A folding handrail on a gym machine is locked by a sprung pin. Your part is fixed to the frame and receives that pin.

Datum: the rail's pivot axis. The part sits on a 35.7 mm seat, against a 48 mm shoulder of the steel pivot. The pin has a 13.6 mm nose, travels parallel to the axis at 40 mm radius, and reaches 8 mm past your outer face. It must lock the rail in two positions, 90° apart.

The pin's housing swings with the rail, 1 mm clear of your face. It is 32 mm across and centred on the pin. The rail must be stopped about 1° beyond each locked position, so that the pin finds its hole.

A user's weight on the rail puts up to 640 N·m through the pin. Indoor use. We need 600 a year.

At 40 mm radius, 640 N·m is 16 kN on the pin. The disc is 10 mm S355 plate. The nose bears over about 7 mm of its depth: 16,000 / (13.6 × 7) = 168 MPa.

Two 14 mm holes stand 45° either side of the middle. For the stops I use M10 cap screws in tapped holes, since 10 mm of plate gives a thread one diameter deep. A 16 mm head meets the 32 mm housing when their centres are 24 mm apart, which is 34.9° at this radius. Adding the 1° of overtravel puts the screws 80.9° from the middle.

Metal is needed only where pin and stops work. A 34 mm wide arc reaches out to 58 mm radius there, and the rest is a 38 mm radius round the 36 mm bore.

The blank is laser-cut and welded to its pivot. The pin holes are reamed after that, because welding heat would pull finished holes out of place.

The model, in CadQuery:

```python
"""Index disc."""

from math import asin, cos, degrees, radians, sin
import cadquery as cq

DISC_T = 10
DISC_SEAT = 36
SWING = 90
INDEX_R = 40
BARREL_D = 32
BARREL_BORE = 14
OVERTRAVEL = 1
STOP_ANGLE = SWING / 2 + OVERTRAVEL + 2 * degrees(asin((BARREL_D + 16) / 4 / INDEX_R))  # the barrel meets an M10 screw head

# arc slot, 34 wide, around the index circle
slot_r = INDEX_R + 1
inner_r = slot_r - 34 / 2
outer_r = slot_r + 34 / 2
c, s = cos(radians(STOP_ANGLE)), sin(radians(STOP_ANGLE))
tip_x = slot_r * c - 34 / 2 * s
tip_y = slot_r * s + 34 / 2 * c

slot = (
    cq.Workplane("XY")
    .moveTo(outer_r * c, -outer_r * s)
    .threePointArc((outer_r, 0), (outer_r * c, outer_r * s))
    .threePointArc((tip_x, tip_y), (inner_r * c, inner_r * s))
    .threePointArc((inner_r, 0), (inner_r * c, -inner_r * s))
    .threePointArc((tip_x, -tip_y), (outer_r * c, -outer_r * s))
    .close()
    .extrude(DISC_T)
)

disc = cq.Workplane("XY").circle(38).extrude(DISC_T).union(slot)
disc = disc.edges("|Z").edges("<X").fillet(10)

result = (
    disc
    .faces(">Z").workplane(origin=(0, 0, 0))
    .hole(DISC_SEAT)
    .faces(">Z").workplane(origin=(0, 0, 0))
    .polarArray(INDEX_R, -SWING / 2, SWING, 2)
    .hole(BARREL_BORE)
    .faces(">Z").workplane(origin=(0, 0, 0))
    .polarArray(INDEX_R, -STOP_ANGLE, 2 * STOP_ANGLE, 2)
    .hole(10)
)
```
